- A key on a video recorder's front: passes a finger's push to a switch deep behind it.
- Distances are from the outer face of the front, along the key's axis.
- The front is 2.2 mm thick, with a 15.6 mm round hole.
- A second wall stands from 16 to 18.2 mm back, with a 4.1 mm hole.
- The switch's plunger is 3.5 mm across and ends 21.4 mm back. It needs 1.6 N, moves 0.3 mm and returns by itself.
- The next key's axis is 20.6 mm away.
- Beside two of the four keys a side wall runs back from the front, 8.7 mm from the key's axis, with a 0.6 mm radius in the corner.
- The key must stay in when the machine is tipped forward, and must not hold the switch down when parts vary.
- Four to a machine: 400,000 a year.

Since the switch supplies the return, the key needs no spring of its own. One ABS moulding does the job: a cap, a collar and a stem.

The cap is 15 mm across, 0.3 mm clear of its hole all round, and stands 1.2 mm proud. After the 0.3 mm stroke it is still 0.9 mm out, so a finger never meets the panel first.

Behind the face a 16.6 mm collar keeps the key in. It lies 0.3 mm behind the wall; that play takes up the tolerances, so the collar can't press the key onto the switch. The neighbouring collar is still 4 mm away.

The side wall beside two of the keys sets the collar's size. A 17.4 mm collar doesn't clear it: its radius is 8.7 mm too, and it runs 0.07 mm into the rounded corner, so those keys can rub and stick. The 16.6 mm collar leaves 0.4 mm at the wall, more than the cap's 0.3 mm of sideways play, and still reaches 0.5 mm past the hole's edge all round.

The stem tapers from 3.8 to 3.3 mm and ends at the plunger. The second wall's hole guides it and keeps it centred.

The cap is hollow, with a 1.6 mm top and a skirt of about 1.4 mm, to limit sink on the visible face. A solid stem undoes this in the middle: 3.8 mm thick on a 1.6 mm top, it leaves a sink mark there. So the stem is a cross of two ribs, 0.9 mm thick at the cap and 0.6 mm at the plunger, which lets them leave the mould. Even where they cross they are only 1.3 mm thick, less than the top.

CAD program (CadQuery, mm):

```python
"""Button. Along z, from the face of the front; the stem lies on the switch, and the flange's play takes up the tolerances."""

from math import radians, tan
import cadquery as cq

wall = 2.2
draft = 0.6
button_d = 15
key_play = 0.3
key_y = 21.4
lean = tan(radians(draft))

d = button_d
proud = 1.2
flange = wall + key_play

r, foot = d / 2, -flange - 1.2
flare = (flange + proud) * lean
button = (
    cq.Workplane("XZ")
    .polyline([
        (0, proud),
        (r, proud),
        (r + flare, -flange),
        (r + 0.8, -flange),
        (r + 0.8, foot),
        (r - 1.4 + flare, foot),
        (r - 1.4, proud - 1.6),
        (0, proud - 1.6),
    ])
    .close()
    .revolve(360, (0, 0, 0), (0, 1, 0))
    .faces(">Z")
    .edges()
    .fillet(0.8)
)

# The stem is a cross of two ribs, thin at the cap against sink and tapered to leave the mould
rib = (
    cq.Workplane("XY", origin=(0, 0, -key_y))
    .rect(3.3, 0.6)
    .workplane(offset=key_y)
    .rect(3.8, 0.9)
    .loft(ruled=True)
)

result = button.union(rib).union(rib.rotate((0, 0, 0), (0, 0, 1), 90))
```
